- Takes a servo motor's drive onto the innermost shaft of a robot's wrist.
- Mate: a hardened spur pinion with 20 teeth, module 1.5, 12 mm wide, at a centre distance of 54 mm.
- Shaft: 12 mm, ground, with a 4 mm key 10 mm long.
- Along the shaft: a shim lies against the gear's rear face. Another shaft's end stands 12 mm in front of that face, and a 1 mm retaining ring must fit in between.
- It goes on late, when the shaft already sits in a small ball bearing that can't take a pressing force.
- Torque: 16.6 N m at the peak, reversing; about 1,450 rpm. Greased.
- Quantity: 40 a year.

A 54 mm centre distance at module 1.5 makes 72 teeth in all, so this gear has 52 and the stage reduces 2.6 to 1.

The 12 mm of room must also hold a 1 mm circlip, so the gear is 10 mm wide, which leaves 1 mm free. At the 39 mm pitch radius 16.6 N m is 426 N, and the tooth roots see roughly 70 MPa. The width is enough; wear and reversing matter more. The teeth are hobbed in 16MnCr5, case-hardened to match the pinion, and ground.

No press force may reach the bearing, so the bore is ground to 12.02 mm and slides on by hand. The key takes the torque, and shim and circlip hold the gear lengthwise. Lead-ins of 0.5 mm help it onto the shaft.

The body is a plain disc: at this size a thinned web would save little and add a cut.

The part in build123d (millimetres):

```python
"""Twist gear."""

import math
from dataclasses import dataclass
from functools import cache
from build123d import *

UP = Location()
CUT = Mode.SUBTRACT
SIDES = (1, -1)
KEYS = {12: (4, 1.8), 14: (5, 2.3), 20: (6, 2.8), 35: (10, 3.3), 40: (12, 3.3), 45: (14, 3.8), 80: (22, 5.4)}  # DIN 6885-1, by shaft: key width, depth in the hub
LEAD_IN = 0.5  # chamfer of seats and spigots
SLIDE_FIT = 0.02  # play of a keyed gear that is pushed on by hand, between a spacer and a circlip


def interference(shaft):
    """Of a keyed gear on its ground shaft: twice the tolerance of IT6."""
    return round(0.02 + 0.0004 * shaft, 3)


def polar(radius, degrees):
    return radius * math.cos(math.radians(degrees)), radius * math.sin(math.radians(degrees))


@dataclass(frozen=True)
class Gear:
    module: float
    teeth: int
    width: int
    bore: int
    slides: bool = False  # onto its shaft; the others are pressed on

    @property
    def ground_bore(self):
        return self.bore + SLIDE_FIT if self.slides else self.bore - interference(self.bore)

    def centres(self, mate):
        return self.module * (self.teeth + mate.teeth) / 2

    def phase(self, mate, mate_phase, direction):
        """Its turn when it lies in that direction from its mate, with the teeth in mesh."""
        return direction + 180 + (180 - (mate_phase - direction) * mate.teeth) / self.teeth


TWIST_GEAR = Gear(1.5, 52, 10, 12, slides=True)
BACKLASH = 0.12


def outline(points):
    """A face with corners (x, y), or (x, y, radius) where they are rounded."""
    spots, marks = [Vector(*p[:2]) for p in points], []
    for k, (point, here) in enumerate(zip(points, spots)):
        if len(point) == 2:
            marks.append((here, here, None))
            continue
        back, ahead = (spots[k - 1] - here).normalized(), (spots[(k + 1) % len(spots)] - here).normalized()
        half = math.radians(back.get_angle(ahead)) / 2
        reach, crown = point[2] / math.tan(half), point[2] / math.sin(half) - point[2]
        marks.append((here + back * reach, here + ahead * reach, here + (back + ahead).normalized() * crown))
    edges = []
    for (start, end, crown), following in zip(marks, marks[1:] + marks[:1]):
        if crown is not None:
            edges.append(Edge.make_three_point_arc(start, crown, end))
        if (following[0] - end).length > 1e-6:
            edges.append(Edge.make_line(end, following[0]))
    return Face(Wire(edges))


def several(at):
    return at if isinstance(at, list) else [at]


def block(x0, x1, y0, y1, z0, z1, at=UP, mode=Mode.ADD):
    with Locations(*several(at)), Locations(((x0 + x1) / 2, (y0 + y1) / 2, (z0 + z1) / 2)):
        Box(abs(x1 - x0), abs(y1 - y0), abs(z1 - z0), mode=mode)


def turned(profile, at=UP, mode=Mode.ADD):
    """A profile of (radius, z) revolved about z."""
    solid = revolve(Plane.XZ * outline(profile), Axis.Z, mode=Mode.PRIVATE)
    add([place * solid for place in several(at)], mode=mode)


def keyway(bore, z0, z1, at=UP):
    width, depth = KEYS[bore]
    block(0, bore / 2 + depth, -width / 2, width / 2, z0, z1, at, CUT)


def half_tooth(module, teeth, radius, backlash):
    """Half the angle of a 20 degree involute tooth at a radius."""
    pressure, pitch_radius = math.radians(20), module * teeth / 2
    angle = math.acos(min(pitch_radius * math.cos(pressure) / radius, 1))
    return math.degrees((math.pi * module / 2 - backlash) / (2 * pitch_radius) + math.tan(pressure) - pressure - math.tan(angle) + angle)


def spur_gear(gear):
    """Teeth, bore and keyway; a tooth and the keyway lie on +x."""
    pitch_radius, step = gear.module * gear.teeth / 2, 360 / gear.teeth
    root, tip = pitch_radius - 1.25 * gear.module, pitch_radius + gear.module
    foot = max(pitch_radius * math.cos(math.radians(20)), root)

    def spot(radius, tooth, side):
        return polar(radius, tooth * step + side * half_tooth(gear.module, gear.teeth, radius, BACKLASH))

    edges = []
    for k in range(gear.teeth):
        for side in SIDES:
            edges.append(Edge.make_three_point_arc(*(spot(r, k, side) for r in (foot, (foot + tip) / 2, tip))))
            if foot > root:
                edges.append(Edge.make_line(spot(root, k, side), spot(foot, k, side)))
        edges.append(Edge.make_three_point_arc(spot(tip, k, -1), polar(tip, k * step), spot(tip, k, 1)))
        edges.append(Edge.make_three_point_arc(spot(root, k, 1), polar(root, (k + 0.5) * step), spot(root, k + 1, -1)))
    extrude(Face(Wire(edges)), gear.width, dir=(0, 0, 1))
    turned(gear_bore(gear) + [(0, gear.width), (0, 0)], mode=CUT)
    keyway(gear.bore, 0, gear.width)


def gear_bore(gear):
    r = gear.ground_bore / 2
    return [(r + LEAD_IN, 0), (r, LEAD_IN), (r, gear.width - LEAD_IN), (r + LEAD_IN, gear.width)]


@cache
def make_twist_gear():
    with BuildPart() as part:
        spur_gear(TWIST_GEAR)
    return part.part


result = make_twist_gear()
```
